A control box on a spraying robot needs a face plate for its operating elements. It lies on the box's front, which is 142 mm wide and 88 high, of 1.5 mm steel, with matching holes. Datum is the middle of the front's lower edge.

- Push button with 12 mm thread at (−22.5, 37)
- Stop button with 16 mm thread at (22.5, 37)
- Lamps with 5 mm thread at (±22.5, 58)
- M5 button screws, heads 9.5 mm across, at (±43, 27)

The buttons' threads are 22 mm long, and their nuts, up to 8 mm high, go on behind the steel. The lowest 6 mm of the front is a bend. Operators wear wet gloves and look down at it from above, so lamps and buttons should stand out from the grey box. 40 a year.

The box's steel front carries the buttons, so the panel only has to lie flat and set them off. I make it of 1.5 mm aluminium, painted black: against it the lamps and the red stop button are easy to find, and a scratch won't rust. With the box's front that makes 3 mm to clamp, and the threads have plenty left for their nuts.

It is 114 x 66 mm, from 13 to 79 mm above the edge. That keeps it clear of the bend and leaves 9 mm of panel outside the screw heads. Above the lamps about 18 mm stay free for lettering. The corners have a 4 mm radius, so a glove doesn't catch.

Holes for buttons and lamps are 0.2 mm over their threads, those for the screws 5.5. All are cut by laser with the outline, so the panel matches the front without drilling on assembly.

CAD program (CadQuery, mm):

```python
"""Box panel."""

import cadquery as cq

BOTH = (-1, 1)
CLEAR = {3: 3.4, 4: 4.5, 5: 5.5, 6: 6.6, 8: 9, 10: 11}
BOX_T = 1.5
PANEL, PANEL_Z, PANEL_SCREWS = (114, 66), 46, [(s * 43, 27) for s in BOTH]
BUTTONS, LAMPS, LAMP_D = [(-22.5, 37, 12), (22.5, 37, 16)], [(s * 22.5, 58) for s in BOTH], 5

front = cq.Workplane("XZ", origin=(0, -BOX_T, 0))

panel = (
    front.center(0, PANEL_Z)
    .rect(*PANEL)
    .extrude(-BOX_T)
    .edges("|Y")
    .fillet(4)
    .copyWorkplane(front)
    .pushPoints(PANEL_SCREWS)
    .hole(CLEAR[5])
    .pushPoints(LAMPS)
    .hole(LAMP_D + 0.2)
)
for x, z, d in BUTTONS:
    panel = panel.pushPoints([(x, z)]).hole(d + 0.2)

result = panel
```
